Inside a robot joint, this hollow shaft links motor, brake and gear at up to 3,030 rev/min. Heights run along its axis from the joint's output face. Lip seals for 25 mm run on it at 1.3–5.3 and 37–41 mm. The gear's input hub, bored 25 H7 with a keyway for a 2 x 2 x 6 key, sits at 7.7–17.7. Ball bearings of 25 mm bore sit at 42–49 and 86–93; the motor's magnet ring, bored 33 mm, at 54–74. A 1.8 mm brake wheel, bored 28.3 mm, starts at 79.5 and must slip between a shoulder and a spring washer that needs 1.5 mm with its shim. An encoder hub bored 25 mm seats on the end at 99. A slowly turning 20 mm tube passes through. Torque reaches 1.7 N m. Needed: 60 a year.

Torque is no problem: 1.7 N m gives under 2 MPa even at the clip grooves. Wear and true running decide. I take 42CrMo4, turn it, mill the keyseat and harden it to 45 HRC for the seal lips. The nose and both journals are then ground in one setting, so that seals, gear and bearings share one axis.

The 21 mm bore leaves 0.5 mm round the inner tube. That makes the walls thin: 2 mm at the nose and only 0.8 mm under the keyseat, which has the standard depth of 1.2 mm.

The nose is 24.98 mm, so the front bearing slides over it to its 25.01 mm journal. A 36 mm collar at 52–54 locates the magnet ring. The 33 mm seat ends at 79.5 as the brake wheel's shoulder, and a groove at 82.7 takes the clip behind the washer. Two more grooves hold the gear's hub endwise.

CAD program (build123d, mm):

```python
"""Large rotor shaft."""

import math
from types import SimpleNamespace as Sizes
from build123d import *

CLOSE = 0.02
TIGHT = 0.01
LEAD = 0.5
LARGE_PORT = Sizes(name="Large", d=120, seat=117, bore=88, throat=74, room=101, recess=66, depth=11)
PLUGS = {"tube power": (-3, 24.5, 0), "tube data": (6, 23, 90), "port power": (24, 10, -90), "port data": (24, -14, -90), "motor": (24, -1.5, -90),
         "brake": (-22, 11, 60), "motor encoder": (-23, -9, 90), "output encoder": (-15, -24, -30), "thermistor": (25, -15, 90)}  # plugs on a smaller joint's circuit board, not used for this shaft: x, y, angle
LARGE = Sizes(
    name="Large", port=LARGE_PORT, axis=63.5, reach=74.5, neck=110, blend=10, rim=108, top=139, crown=12, room=112, core=104, pocket=36,
    collar=111, floor=-3, tube=20, tube_bore=16,
    gear=25, gear_d=110, spline_d=85, spline=(6, 16), cross=(18, 36.7), race=89, cup=64, brim=88, web=40, o_ring=68,
    gear_circle=102, gear_screws=12, gear_m=4, gear_screw=30, out_circle=77, out_screws=16, out_screw=25, out_thread=7,
    bearing="6805", journal=25, inner_ring=28.8, bearing_d=37, bearing_w=7, front=42, rear=86, shaft_bore=21, hub_groove=23.9, hub_clip=1.2, lip=32, seal_w=4,
    stator=70, stator_bore=44, stack=(54, 74), winding=4, rotor_seat=33, motor_way=9,
    star=(79.5, 81.3), star_seat=28, star_root=54, star_tip=68, groove=26.6, clip=1.5, washer=46, washer_t=0.6, washer_h=1.2, washer_free=2.1, shim=40,
    seat=88, plate=95, plate_d=104, post_circle=96, disc=42, solenoid=16, solenoid_h=16, solenoid_m=8, plunger=5, plunger_r=31,
    board=106, board_flat=46, board_hole=16, guide=44, spread=1.55, wire=2.2, phase=2.2, pin_pitch=3.5,
    plugs={**PLUGS, "motor": (17.5, -1.5, -90), "wrist power": (-23.5, -17.5, 0)})
SHIM = 0.3
ORING = Sizes(cord=1, seat=0.75)
WAVE_HUB = Sizes(l=10, wall=5, key=(6, 2), sunk=1.2, keyway=1)  # the wave generator's hub, on a DIN 6885 key 2 x 2 x 6
HEAD = Sizes(w=16, l=8, h=6, pitch=10, nose=3.3, gap=0.7)  # encoder read head
X = Vector(1, 0, 0)
Z = Vector(0, 0, 1)


def frame(origin, z, x=None):
    return Plane(origin, x_dir=x, z_dir=z).location


def outline(points, plane=Plane.XY):
    """A closed sketch through (x, y) corners; a third number rounds the corner, or chamfers it if negative."""
    points = [p for p, before in zip(points, [points[-1], *points]) if math.dist(p[:2], before[:2]) > 1e-6]
    with BuildSketch(plane) as sketch:
        with BuildLine():
            Polyline([p[:2] for p in points], close=True)
        make_face()
        for x, y, size in (p for p in points if len(p) == 3):
            corner = sketch.vertices().sort_by_distance((x, y, 0))[0]
            fillet(corner, size) if size > 0 else chamfer(corner, -size)
    return sketch.sketch


def section(profile):
    """The half section of a round piece from (diameter, z) corners."""
    return outline([(p[0] / 2, *p[1:]) for p in profile], Plane.XZ)


def turn(profile, mode=Mode.ADD):
    revolve(section(profile), Axis.Z, mode=mode)


def wave_seat(j):
    """From and to of the wave generator."""
    return j.spline[0] + 0.5, j.spline[1]


def wave_hub(j):
    """From and to of its hub, between the two circlips."""
    low = wave_seat(j)[0] + j.hub_clip
    return low, low + WAVE_HUB.l


def hub_grooves(j):
    """Diameter, from and to of the two DIN 471 grooves."""
    low, high = wave_hub(j)
    return (j.hub_groove, low - j.hub_clip - 0.1, low), (j.hub_groove, high, high + j.hub_clip + 0.1)


def wave_key_place(j):
    return frame((j.journal / 2 - WAVE_HUB.sunk, 0, sum(wave_hub(j)) / 2), X, Z)


def make_wave_key():
    with BuildPart() as key:
        with BuildSketch():
            SlotOverall(*WAVE_HUB.key)
        extrude(amount=WAVE_HUB.key[1])
    return key.part


def nose_seal_z(j):
    """The floor of the front shaft seal's seat in the output flange."""
    return j.spline[0] - ORING.seat - j.seal_w


def disc_z(j, level):
    """The underside of the motor's encoder disc (0) or of the output's (1)."""
    return j.plate + level * HEAD.h + HEAD.nose + HEAD.gap


def clip_z(j):
    return j.star[1] + j.washer_h + SHIM


def clip_groove(j):
    """Diameter, from and to of the DIN 471 groove."""
    return j.groove, clip_z(j) - 0.1, clip_z(j) + j.clip


def shaft_ends(j):
    return nose_seal_z(j) + 0.75, disc_z(j, 0)


def rotor_shaft_profile(j, stock=0):
    """The nose carries both seals and the wave generator, and lets the front bearing pass. With stock, the journals before they are ground."""
    journal = j.journal + TIGHT + 2 * stock
    nose = journal if stock else j.journal - CLOSE
    step = [] if stock else [(nose, j.front - 1), (journal, j.front - 1)]
    (groove, z0, z1), shoulder, (start, end) = clip_groove(j), j.front + j.bearing_w, shaft_ends(j)
    grooves = [corner for d, low, high in hub_grooves(j) for corner in ((nose, low), (d, low), (d, high), (nose, high))]
    return [(j.shaft_bore, start), (nose, start, -LEAD - stock), *grooves, *step, (journal, shoulder), (j.star_seat, shoulder),
            (j.star_seat, j.stack[0] - 2), (j.rotor_seat + 3, j.stack[0] - 2), (j.rotor_seat + 3, j.stack[0]), (j.rotor_seat, j.stack[0]), (j.rotor_seat, j.star[0], -0.3),
            (j.star_seat, j.star[0]), (j.star_seat, z0), (groove, z0), (groove, z1), (j.star_seat, z1), (j.star_seat, j.rear), (journal, j.rear), (journal, end, -LEAD - stock), (j.shaft_bore, end)]


j = LARGE

with BuildPart() as shaft:
    turn(rotor_shaft_profile(j))
    add(wave_key_place(j) * make_wave_key(), mode=Mode.SUBTRACT)

result = shaft.part
```
